A 15.5 kg stage light hangs base up from two omega brackets. This part lies against the underside of its thin base and takes the load to the side bulkheads. People also carry the light by it.

Datum: x from the centreline, y rearwards from mid-depth.

- Brackets: quarter-turn studs at (±105, -22) and (±211, -22), 400 N each. Their feet need a flat 44 mm wide, centred on y -22.
- Receptacle barrels of 12 mm pass through at the studs, each with M4 screws 13 mm fore and aft, flush below.
- Bulkheads: M5 at (±231, -52) and (±231, 8). Base: M5 at (±38, -86).
- M3 button heads, 5.7 mm across, stand out of the base at (±55, -56), (±143, -22) and (±173, -22).
- The base's front edge is at y -101; the hand hold must reach beyond it and take 640 N.
- The floor is 17 mm below the base.
- 2,000 a year.

The plate bends between bulkhead screws 462 mm apart. The worst section is at the inner studs: 400 × (126 + 20) = 58,400 N·mm. There the plate is 67 mm wide, or 36 mm with the barrel hole and full countersinks taken out. At 6 mm thick that gives 58,400 / 216 = 270 MPa, so I use S355 steel. It also leaves 11 mm to the floor.

It is a flat laser-cut blank, countersunk and powder coated, with no bends, so the brackets lie true. The arms taper from the middle to 44 mm, the width of the brackets' feet, and widen again at the ends to reach both bulkhead screws. Holes of 7 mm clear the M3 heads.

The middle runs forward to y -147 as a grip. Adult fingers are up to about 20 mm thick and would not pass a 13 mm slot, so the slot is 110 x 30 mm, centred on y -118. That leaves a bar 14 mm wide, and at least 9.5 mm of plate round the slot's ends. At 640 N the bar, reckoned as free at its ends, bends at 640 × 110 / 4 / 84 = 210 MPa, and the section at the inner studs at 320 × 126 / 216 = 187 MPa; twist comes on top, so the grip needs a load test.

The model, in CadQuery:

```python
"""Mounting adaptor. A slotted grip on two tapered arms. The omega brackets lie on the arms, which take their load to the bulkheads."""

import cadquery as cq

FLOOR = 17
HALF = 242.5  # the bulkheads' outer faces, and the ends of the panels
ADAPTOR_T, GRIP_SLOT = 6, 30  # fingers are up to about 20 thick
OMEGA_PITCH, OMEGA_PAD = 106, 44  # a standard omega bracket's two quarter-turn studs, and the flat that its feet lie on
OMEGA_X, HANG_Y, BARREL_D = 158, -22, 12  # both brackets stand in line under the centre of mass
SUPPLY_HOLES = [(x, y) for x in (-55, 55) for y in (-28, 28)]  # this and the other units' patterns follow no one catalogue
UNIT_HOLES = [(-15, 0), (15, 0)]
RECEPTACLE_HOLES = [(0, -13), (0, 13)]
CLEAR = {2.5: 2.9, 3: 3.4, 4: 4.5, 5: 5.5, 6: 6.6}
CSK_D = {3: 6.8, 4: 9.1}


def paired(points):
    """Each place, and its mirror image on the left."""
    return [(s * x, y) for x, y in points for s in (-1, 1)]


def around(units, holes):
    return [(u + x, v + y) for u, v in units for x, y in holes]


SUPPLY, FILTER, NETWORK = (0, -28), (-OMEGA_X, HANG_Y), (OMEGA_X, HANG_Y)
RECEPTACLES = [(x + n * OMEGA_PITCH / 2, HANG_Y) for x in (-OMEGA_X, OMEGA_X) for n in (-1, 1)]
ARM_SCREWS = paired([(231, y) for y in (HANG_Y - 30, HANG_Y + 30)])
ADAPTOR_SCREWS = paired([(38, -86)])
RECEPTACLE_SCREWS = around(RECEPTACLES, RECEPTACLE_HOLES)


def symmetric(points):
    return points + [(-x, y) for x, y in reversed(points)]


grip = [(42, -147), (67, -130), (67, -103), (50, -96)]
front, back, end = HANG_Y - OMEGA_PAD / 2, HANG_Y + OMEGA_PAD / 2, HALF - 1
arm = [(50, -86), (172, front), (208, front), (218, front - 18), (end, front - 18), (end, back + 18), (218, back + 18), (208, back), (90, back), (45, -30)]
part = (
    cq.Workplane("XY", origin=(0, 0, FLOOR))
    .polyline(symmetric(grip + arm))
    .close()
    .extrude(-ADAPTOR_T)
    .edges("|Z")
    .fillet(6)
    .pushPoints([(0, -118)])
    .slot2D(110, GRIP_SLOT)
    .cutBlind(-ADAPTOR_T)
    .pushPoints(ADAPTOR_SCREWS + ARM_SCREWS)
    .hole(6)
    .pushPoints(around([SUPPLY], SUPPLY_HOLES[::2]) + around([FILTER, NETWORK], UNIT_HOLES))
    .hole(7)
    .pushPoints(RECEPTACLES)
    .hole(BARREL_D + 0.5)
)

# the underside's workplane looks down, so its y runs backwards
underside = cq.Workplane(cq.Plane(origin=(0, 0, FLOOR - ADAPTOR_T), xDir=(1, 0, 0), normal=(0, 0, -1)))
part = (
    part.copyWorkplane(underside)
    .pushPoints([(x, -y) for x, y in RECEPTACLE_SCREWS])
    .cskHole(CLEAR[4], CSK_D[4], 90)
)

result = part
```
